Two of these tie the side walls of a small tracked robot together, 530 mm apart inside, and one design must serve both places; six are needed a year, for use outdoors. Measured from the middle of the top edge, the walls' M4 screws enter each end 12, 82 and 151 mm down, the floor lies 163 down with M4 screws at ±60 and ±180, and a deck hangs from M5 screws at ±61 and ±183, 11 down. A mast's saddle takes M4 screws into the top at -18 and 12 and M5 into the face at -9 and 3, 10 down, and brings 135 N fore and aft, 318 mm above the edge; a sensor needs M4 at ±24, 13 down, boxes are held by M4 screws passing through at (±150, 76), (±205, 108) and (150, 14), and small fittings need M3 in the top at ±80, ±160 and ±240.

Nearly every neighbour screws into an edge or a face, so I make it one flat plate, laser-cut from 6061 and then drilled and tapped in a jig. It is 8 mm thick: an M4 thread in the edge keeps 2 mm of metal on each side.

A full plate would be needlessly heavy. I cut two triangles on each side and a 52 mm gate in the middle. What remains is a 20 mm bar under the top edge, a 13 mm bar along the floor, a 10 mm post on each side of the gate and two diagonals at least 18 mm wide. The top bar takes the saddle, deck and sensor screws, and the diagonals carry the lower box holes. Beside the lower windows 19 mm is left at each end, enough for threads 10 mm deep with 2 mm of run-out. All windows have 6 mm corners. Both members get every hole, so there is only one piece to make and stock.

The part in FreeCAD (millimetres):

```python
"""Cross member."""

import FreeCAD as App
import Part
from FreeCAD import Vector

PITCH = {3: 0.5, 4: 0.7, 5: 0.8, 6: 1.0, 8: 1.25, 10: 1.5}
CLEAR = {3: 3.4, 4: 4.5, 5: 5.5, 6: 6.6, 8: 9.0}
RUN_OUT = 3                    # pitches drilled under a blind thread
TAP_DEPTH = 9
WALL_X = 265
PLATE_T = 8
BODY_H = 163
WINDOW_R = 6
LID_TAP_DEPTH = 6
MEMBER_SCREW_DROPS = (12, 82, 151)
MEMBER_TOP_BAR, MEMBER_BOTTOM_BAR, MEMBER_POST, MEMBER_GATE = 20, 13, 37, (52, 20)
UPPER_WINDOW_TIP, UPPER_WINDOW_DROP, LOWER_WINDOW_X = 70, 112, (36, 246)
MEMBER_LID_X = (-240, -160, -80, 80, 160, 240)
STRUT_HOLES, STOP_HOLE = [(150, -76), (205, -108)], (150, -14)      # for the boxes in the end bays
FLOOR_SCREW_X = (-180, -60, 60, 180)
FOOT_HOLES = 30
MAST_X = -3
SKIRT_H = 20
SKIRT_SCREW_SPAN = 12
DECK_SCREW_X = (-183, -61, 61, 183)
DECK_SCREW_DROP = 11
TILT_SPAN = 48
TILT_DROP = 13
PY = (0, 1, 0)
NY = (0, -1, 0)
PZ = (0, 0, 1)
BOTH = (-1, 1)


def pair(span, centre=(0, 0)):
    return [(centre[0] + i * span / 2, centre[1]) for i in BOTH]


def lifted(points, z):
    return [(x, y, z) for x, y in points]


def holes(points, along, d, depth):
    return [Part.makeCylinder(d / 2, depth, Vector(*p), Vector(*along)) for p in points]


def tapped(points, along, size, depth=TAP_DEPTH):
    """Blind threads, with the tap drill's run-out under them."""
    return (holes(points, along, size, depth)
            + holes(points, along, size - PITCH[size], depth + RUN_OUT * PITCH[size]))


def window(points):
    corners = [Vector(x, y, 0) for x, y in points]
    wire = Part.makePolygon(corners + corners[:1])
    prism = Part.Face(wire).extrude(Vector(0, 0, PLATE_T))
    upright = [e for e in prism.Edges if abs(e.CenterOfMass.z - PLATE_T / 2) < 1e-6]
    return prism.makeFillet(WINDOW_R, upright)


DECK_HOLES = [(x, -DECK_SCREW_DROP) for x in DECK_SCREW_X]
SADDLE_HOLES = pair(SKIRT_SCREW_SPAN, (MAST_X, -SKIRT_H / 2))
POD_HOLES = [(s * x, y) for s in BOTH for x, y in STRUT_HOLES]
TILT_HOLES = pair(TILT_SPAN, (0, -TILT_DROP))
MEMBER_THREADS = [
    ([(x, 0, PLATE_T / 2) for x in MEMBER_LID_X], NY, 3, LID_TAP_DEPTH),
    (lifted(pair(FOOT_HOLES, (MAST_X, 0)), PLATE_T / 2), NY, 4, 11),
    ([(x, -BODY_H, PLATE_T / 2) for x in FLOOR_SCREW_X], PY, 4, TAP_DEPTH),
    *[([(s * WALL_X, -d, PLATE_T / 2) for d in MEMBER_SCREW_DROPS], (-s, 0, 0), 4, 10) for s in BOTH],
]


def member_blank():
    bottom = MEMBER_BOTTOM_BAR - BODY_H
    blank = Part.makeBox(2 * WALL_X, BODY_H, PLATE_T, Vector(-WALL_X, -BODY_H, 0))
    upper = window([(UPPER_WINDOW_TIP, -MEMBER_TOP_BAR), (WALL_X - MEMBER_POST, -UPPER_WINDOW_DROP), (WALL_X - MEMBER_POST, -MEMBER_TOP_BAR)])
    lower = window([(LOWER_WINDOW_X[0], -MEMBER_TOP_BAR), (LOWER_WINDOW_X[0], bottom), (LOWER_WINDOW_X[1], bottom)])
    width, top = MEMBER_GATE
    gate = window([(-width / 2, bottom), (width / 2, bottom), (width / 2, -top), (-width / 2, -top)])
    windows = [gate]
    for side in (upper, lower):
        windows += [side, side.mirror(Vector(0, 0, 0), Vector(1, 0, 0))]
    return blank.cut(windows)


cutters = holes(lifted(DECK_HOLES + SADDLE_HOLES, 0), PZ, 5, PLATE_T)
cutters += holes(lifted(TILT_HOLES, 0), PZ, 4, PLATE_T)
cutters += holes(lifted(POD_HOLES + [STOP_HOLE], 0), PZ, CLEAR[4], PLATE_T)
for threads in MEMBER_THREADS:
    cutters += tapped(*threads)

result = member_blank().cut(cutters)
Part.show(result)
```
